The steerable propeller drive of an airship swings about an upright pivot between two arms. This is the upper arm. Datum: the pivot axis and the arm's inner face; x runs to the mounting base.

- Base face at x = 170 mm: four M5 screws at y = ±20 and ±60, two 5 mm dowels at y = ±40, all 5 mm above the inner face.
- Pivot: 6804 bearing, 20 x 32 x 7, entered from inside. A shaft passes on through the arm.
- Gear motor: shaft at x = 108 in a boss 13 mm across and 1 mm high, mounting face 10 mm above the inner face, M4 x 8 screws at x = 93 and 123, y = -13 and 35. Its pinion's 20 mm hub reaches 5.5 mm into the arm and has a radial set screw.
- An 8 mm stop pin at x = 58. Two M8 x 1 switches at radius 78, ±10°. Encoder on M3 at x = 37.6, y = ±14.
- Loads: 650 N square to the pivot, which swings with the drive up to 45° to each side of x; 95 N along the pivot, down and out of the inner face. -70 °C. Two a year.

All interfaces lie on one flat arm, so it is milled from 10 mm 6061 plate, which also puts the motor's face at its height. The outline tapers from 144 mm at the base to 52 mm beyond the pivot, as the bending moment does.

The bearing sits in a 32.02 mm seat against a 3 mm shoulder, with a 28 mm hole for the shaft. The 95 N draws it away from the shoulder, so its outer ring is held with retaining compound. A pocket 44 x 62 mm and 6 mm deep makes room for the pinion's hub and the screw heads. It leaves 4 mm under the motor, so M4 x 8 screws hold by 4 mm. An 8 mm slot from the pocket to the base end lets a key reach the set screw.

The pocket is the weak place: 53 mm of full thickness remains beside its middle, and 95 N x 108 mm gives 12 MPa. With the drive steered 45°, the 650 N is 460 N along the arm and 460 N across it, which brings this to about 16 MPa, where 6061-T6 yields at 240. At the base the moment of the 95 N is 16 N m, which puts 810 N on each screw, 5 mm from the arm's edge. The pull along the arm adds 115 N, and 460 N x 170 mm across it adds 590 N to an outer screw: about 1500 N, held by threads 16 mm deep.

The model, in build123d:

```python
"""Upper cheek."""

import math
from functools import cache
from build123d import *

PIVOT_AFT = 170  # from the tail base to the steering pivot
CHEEK_T = 10
CHEEK_ROOT_W = 144
CHEEK_NOSE_W = 52
CHEEK_NOSE = 30
CHEEK_SCREWS_Y, CHEEK_DOWELS_Y = (-60, -20, 20, 60), (-40, 40)
STOP_PIN_R = 58
STOP_PIN_SEAT = 7.97
SWITCH_R, SWITCH_ANGLE = 78, 10
MODULE = 1.5
WHEEL_TEETH = 120
PINION_TEETH = 24
CENTRES = MODULE * (WHEEL_TEETH + PINION_TEETH) / 2
GEAR_MOTOR_HOLES = [(x, y) for x in (-35, 13) for y in (-15, 15)]
READER_HOLES = [(37.57, -14), (37.57, 14)]
SLEW_T = 4
PITCH = {3: 0.5, 4: 0.7, 5: 0.8, 6: 1, 8: 1.25, 12: 1.5, 16: 2, 20: 1.5}  # M12 and M20 have fine pitches
CLEAR = {3: 3.4, 4: 4.5, 5: 5.5, 6: 6.6, 8: 8.5, 12: 12.5, 20: 20.5}
BEARING_PLAY = 0.02  # H7 seats with retaining compound; at -70 C the aluminium closes to 0.015 tight on a 32 mm ring
BEARINGS = {"6804": (20, 32, 7, 23.8), "6002": (15, 32, 9, 20.4), "7005": (25, 47, 12, 32)}  # bore, outside, width, inner ring
SMALL_SEAT, LARGE_SEAT = (BEARINGS[name][1] + BEARING_PLAY for name in ("6804", "7005"))
UP = (Align.CENTER, Align.CENTER, Align.MIN)


def sin(degrees):
    return math.sin(math.radians(degrees))


def cos(degrees):
    return math.cos(math.radians(degrees))


def chamfered(profile):
    """(radius, z) corners of a turned profile of (diameter, z) or (diameter, z, chamfer)."""
    points, out = [Vector(p[0] / 2, p[1]) for p in profile], []
    for k, (p, here) in enumerate(zip(profile, points)):
        sides = (points[k - 1], points[(k + 1) % len(points)])
        out += [here + (other - here).normalized() * p[2] for other in sides] if len(p) > 2 else [here]
    return [(p.X, p.Y) for p in out]


def half_section(profile):
    with BuildSketch(Plane.XZ) as section:
        Polygon(*chamfered(profile), align=None)
    return section.sketch


@cache
def tapped(d, depth):
    """The room of a blind tapped hole that goes down from z = 0."""
    core, floor = d - PITCH[d], depth + 2.5 * PITCH[d]
    with BuildPart() as room:
        revolve(half_section([(0, 0), (d, 0), (d, -depth), (core, -depth), (core, -floor), (0, -floor - 0.3 * core)]), Axis.Z)
    return room.part


@cache
def drilled(d, depth):
    with BuildPart() as room:
        revolve(half_section([(0, 0), (d, 0), (d, -depth), (0, -depth - 0.3 * d)]), Axis.Z)
    return room.part


def cheek_outline():
    with BuildSketch() as outline:
        Polygon((PIVOT_AFT, CHEEK_ROOT_W / 2), (-CHEEK_NOSE, CHEEK_NOSE_W / 2), (-CHEEK_NOSE, -CHEEK_NOSE_W / 2), (PIVOT_AFT, -CHEEK_ROOT_W / 2), align=None)
        fillet(vertices().group_by(Axis.X)[0], 24)
    return outline.sketch


def pinion_pocket():
    """Room for the pinion's hub and the motor's screws."""
    with BuildSketch() as pocket:
        with Locations((CENTRES, 11)):
            RectangleRounded(44, 62, 7)
    return pocket.sketch


def cheek():
    """z = 0 is the inner face; the root at +x is screwed and dowelled to the tail base."""
    outside, width = SMALL_SEAT, BEARINGS["6804"][2]
    with BuildPart() as part:
        extrude(cheek_outline(), amount=CHEEK_T)
        Cylinder(outside / 2, width, align=UP, mode=Mode.SUBTRACT)
        Hole(outside / 2 - 2)
        chamfer(part.edges().filter_by(GeomType.CIRCLE).filter_by(lambda e: abs(e.radius - outside / 2) < 0.01).sort_by(Axis.Z)[0], 0.5)
        root = Plane((PIVOT_AFT, 0, CHEEK_T / 2), x_dir=(0, 1, 0), z_dir=(1, 0, 0))
        with Locations(*[root.location * Pos(y, 0) for y in CHEEK_SCREWS_Y]):
            add(tapped(5, 16), mode=Mode.SUBTRACT)
        with Locations(*[root.location * Pos(y, 0) for y in CHEEK_DOWELS_Y]):
            add(drilled(5, 10), mode=Mode.SUBTRACT)
    return part.part


CHEEK_MOTOR_HOLES = [(CENTRES + y, -x) for x, y in GEAR_MOTOR_HOLES]
SWITCHES = [(SWITCH_R * cos(SWITCH_ANGLE), side * SWITCH_R * sin(SWITCH_ANGLE)) for side in (1, -1)]
KEY_SLOT_W = 8


@cache
def make_upper_cheek():
    with BuildPart() as part:
        add(cheek())
        extrude(pinion_pocket(), amount=CHEEK_T - SLEW_T, mode=Mode.SUBTRACT)
        with Locations((CENTRES, 0, 0)):  # lets a key reach the pinion's set screw
            Box(PIVOT_AFT, KEY_SLOT_W, CHEEK_T - SLEW_T, align=(Align.MIN, Align.CENTER, Align.MIN), mode=Mode.SUBTRACT)
            Hole(7)
        with Locations(*CHEEK_MOTOR_HOLES):
            Hole(CLEAR[4] / 2)
        with Locations(*READER_HOLES):
            Hole(1.5)  # M3
        with Locations(*SWITCHES):
            Hole(4)  # M8 x 1
        with Locations((STOP_PIN_R, 0)):
            Hole(STOP_PIN_SEAT / 2)
    return part.part


result = make_upper_cheek()
```
